This is the backbone of a pair of locking pliers, and the user's palm rests on it. Positions are x rearward from the jaw tips and y up from the adjusting screw's axis, in mm.

- Fixed jaw: tang 7.2 thick, two 7 mm rivets at (50.5, 0.5) and (84.5, 0.5). The tang's round crown, radius 3.55, seats inside the front of the handle's back with 0.05 play, and bears on it when the jaws grip.
- Moving jaw: 7 thick, turns on a 6.85 rivet at (67, -10.5).
- Toggle link: 5 thick, enters from below. Its round tail, radius 5.7, centred at (175, 0.9), slides 4.5 forward and 36 back. Collars 7 wide must keep it in.
- Screw: 7/16-14 UNC on the axis. Its knob comes forward to x = 237.5.
- Spring: hangs at (145.6, 4.4) and pulls forward and down with 20 N.
- Moving handle: reaches up to y = -23 at x = 98 to 130.

Worst loads are 19.8 kN at the moving jaw's rivet, and 12.9 kN rearward and 5.7 kN upward at the tail. It lives in damp toolboxes. We need 200,000 a year, cheaply.

The handle must hold two jaws, guide a sliding link and carry a thread. One channel pressed from 2.5 mm 16MnCr5 sheet does all three, and the volume pays for the dies.

The cheeks stand 7.2 mm apart, to clamp the tang and leave the moving jaw free. At its rivet they see 19,800 / (2 × 2.5 × 6.85) = 578 MPa in bearing, so the sheet is case-hardened.

Behind the cheeks the section widens to 16.6 mm for the palm. Its round back has a 5.8 mm inside radius, in which the link's tail seats. The lips leave a 5.4 mm slot, which passes the 5 mm link and holds back its 7 mm collars.

The rear closes into a barrel with a bore of 9.3 to 9.6 mm, ready for tapping. A weld bead along its seam keeps the thread from spreading. The tap runs 26 mm deep, through the neck, so that the screw never meets an uncut wall. The spring's hook is lanced from the back, which saves a piece. Nickel plating covers it.

The part in CadQuery (millimetres):

```python
"""Fixed handle."""

import math

import cadquery as cq

JAW_PIN = (67, -10.5)
TANG_PINS = [(50.5, 0.5), (84.5, 0.5)]
LARGE_RIVET = (7, 9.2, 2.2)
WEB, SIDE_PLAY = 7, 0.1
TANG = WEB + 2 * SIDE_PLAY  # the cheeks are riveted tight on the fixed jaw, which spaces them for the moving one
SHEET, RIM_R = 2.5, 0.6
HALF = TANG / 2 + SHEET  # half the width over the cheeks
TOP, LIP, GRIP_HALF = 9.2, -11.2, 8.3
FIXED_BACK = [(30, 12.5, 0), (54, 14.3, 120), (135, TOP, 300), (152, TOP, 0)]
CHEEK = [(37.8, 17, 0), (43, -10, 60), (54, -29.5, 15), (122, -13, 200), (152, -10.4, 0)]
FLARE = [(152, TOP, -17, HALF), (154, TOP, -16.2, 6.35), (156, TOP, -13.8, 7.2), (158, TOP, -11.8, 8.05)]
GRIP = [(160, TOP, LIP, GRIP_HALF), (210, TOP, LIP, GRIP_HALF)]
NECK = [(212.5, 9, LIP, 8.25), (215, 8.5, -11, 8), (217.5, 7.9, -9.7, 7.6), (220, 7.4, -7.9, 7.25)]
BARREL = [(222.5, 7.3, -7.3, 7.15), (234, 7.3, -7.3, 7.15)]
LIP_EDGE = [(GRIP[0][0], -10.3, 0), (180, LIP, 0), (BARREL[1][0], LIP, 0)]
SLOT = 5.4  # between the lips
TAPPED = 26  # from the barrel's end, right through the neck
BEAD_R, BEAD_H = 2, 0.6  # the weld along the barrel's seam, which keeps the thread from spreading
HOOK_ROOT, HOOK_W, HOOK_L, HOOK_ANGLE, HOOK_R = 137.7, 3, 6.7, 55, 4  # the spring's hook, lanced from the back
THREAD_D = 11.11


def outline(corners):
    """An open line through (x, y, radius) corners; its two ends stay sharp."""
    line = cq.Workplane("XY").moveTo(*corners[0][:2])
    for before, (x, y, radius), after in zip(corners, corners[1:], corners[2:]):
        if not radius:
            line = line.lineTo(x, y)
            continue
        corner = cq.Vector(x, y)
        back = (cq.Vector(*before[:2]) - corner).normalized()
        ahead = (cq.Vector(*after[:2]) - corner).normalized()
        reach = radius / math.tan(back.getAngle(ahead) / 2)
        start, end = corner + back * reach, corner + ahead * reach
        line = line.lineTo(start.x, start.y).tangentArcPoint((end.x, end.y), relative=False)
    return line.lineTo(*corners[-1][:2])


def oval(x, top, bottom, half, wall):
    section = cq.Workplane("YZ", origin=(x, (top + bottom) / 2, 0))
    return section.slot2D(top - bottom - 2 * wall, 2 * (half - wall)).val()


def round_back(back, depth, wall):
    """A round-backed bar that reaches from a back line toward +y (or -y), less a wall."""
    (x0, y0), (x1, y1) = back[0][:2], back[1][:2]
    plane = cq.Plane(origin=(x0, y0, 0), xDir=(y0 - y1, x1 - x0, 0), normal=(x1 - x0, y1 - y0, 0))
    return (
        cq.Workplane(plane)
        .center(depth / 2, 0)
        .slot2D(abs(depth) - 2 * wall, 2 * (HALF - wall))
        .sweep(outline(back).wire(), transition="transformed")
    )


def trim(corners, half=2 * HALF, edge=0):
    """A pressing's outline seen from the side, and the roll-over of its edge."""
    slab = outline(corners).close().extrude(half, both=True)
    if edge:
        slab = slab.faces("|Z").edges().fillet(edge)
    return slab


def fixed_body(wall):
    """The fixed handle as a solid or, less its wall, the room inside it."""
    body = round_back(FIXED_BACK, -55, wall)
    for rows in ([*FLARE, GRIP[0]], GRIP, [GRIP[1], *NECK, BARREL[0]], BARREL):
        part = cq.Solid.makeLoft([oval(*row, wall) for row in rows])
        body = body.union(cq.Workplane(obj=part))
    return body


def spring_hook():
    """The hook, and the window that it is lanced from."""
    bend_r = HOOK_R + SHEET / 2
    outer = HOOK_R + SHEET
    angle = math.radians(HOOK_ANGLE)
    hook = (
        cq.Workplane("XY", origin=(HOOK_ROOT, TOP - outer, 0))
        .moveTo(0, outer)
        .threePointArc(
            (outer * math.sin(angle / 2), outer * math.cos(angle / 2)),
            (outer * math.sin(angle), outer * math.cos(angle)),
        )
        .polarLine(HOOK_L, -HOOK_ANGLE)
        .polarLine(SHEET, -HOOK_ANGLE - 90)
        .polarLine(HOOK_L, 180 - HOOK_ANGLE)
        .threePointArc((HOOK_R * math.sin(angle / 2), HOOK_R * math.cos(angle / 2)), (0, HOOK_R))
        .close()
        .extrude(HOOK_W / 2, both=True)
    )
    drop = TOP - hook.vertices(">X").val().Center().y
    window = cq.Workplane("XY", origin=(HOOK_ROOT, TOP, 0)).box(
        HOOK_L + angle * bend_r, 2 * drop, HOOK_W, centered=(False, True, True)
    )
    return hook, window


def fixed_channel(rim, gap):
    """The pierced and lanced pressing; rim is its edge behind the cheeks, gap the opening between its lips."""
    hook, window = spring_hook()
    above = CHEEK[0][1]
    cheeks = trim([*CHEEK, (GRIP[0][0], 0, 0), (GRIP[0][0], above, 0)], HALF, RIM_R)
    rear = trim([(CHEEK[-1][0], above, 0), CHEEK[-1], *rim, (BARREL[1][0], above, 0)])
    pins = (
        cq.Workplane("XY")
        .pushPoints([*TANG_PINS, JAW_PIN])
        .circle(LARGE_RIVET[0] / 2)
        .extrude(2 * HALF, both=True)
    )
    return (
        fixed_body(0)
        .cut(fixed_body(SHEET))
        .intersect(cheeks.union(rear).cut(gap))
        .cut(window)
        .union(hook)
        .cut(pins)
    )


end = BARREL[1][0]
slot = [(FLARE[0][0], SLOT / 2), (NECK[1][0], SLOT / 2), (NECK[3][0], 1)]
bead_y = BARREL[1][2] - BEAD_H + BEAD_R
bead_l = end - NECK[3][0]
diagonal = BEAD_R * math.sqrt(0.5)

gap = cq.Workplane("XZ").polyline([(x, -z) for x, z in slot] + slot[::-1]).close().extrude(-2 * LIP)
bead = (
    cq.Workplane("XY", origin=(NECK[3][0], bead_y, 0))
    .moveTo(0, 0)
    .threePointArc((BEAD_R - diagonal, -diagonal), (BEAD_R, -BEAD_R))
    .lineTo(bead_l - BEAD_R, -BEAD_R)
    .threePointArc((bead_l - BEAD_R + diagonal, -diagonal), (bead_l, 0))
    .close()
    .revolve(360, (0, 0, 0), (1, 0, 0))
)
thread = cq.Workplane("YZ", origin=(end, 0, 0)).circle(THREAD_D / 2).extrude(-TAPPED)

result = fixed_channel(LIP_EDGE, gap).union(bead).cut(thread)
```
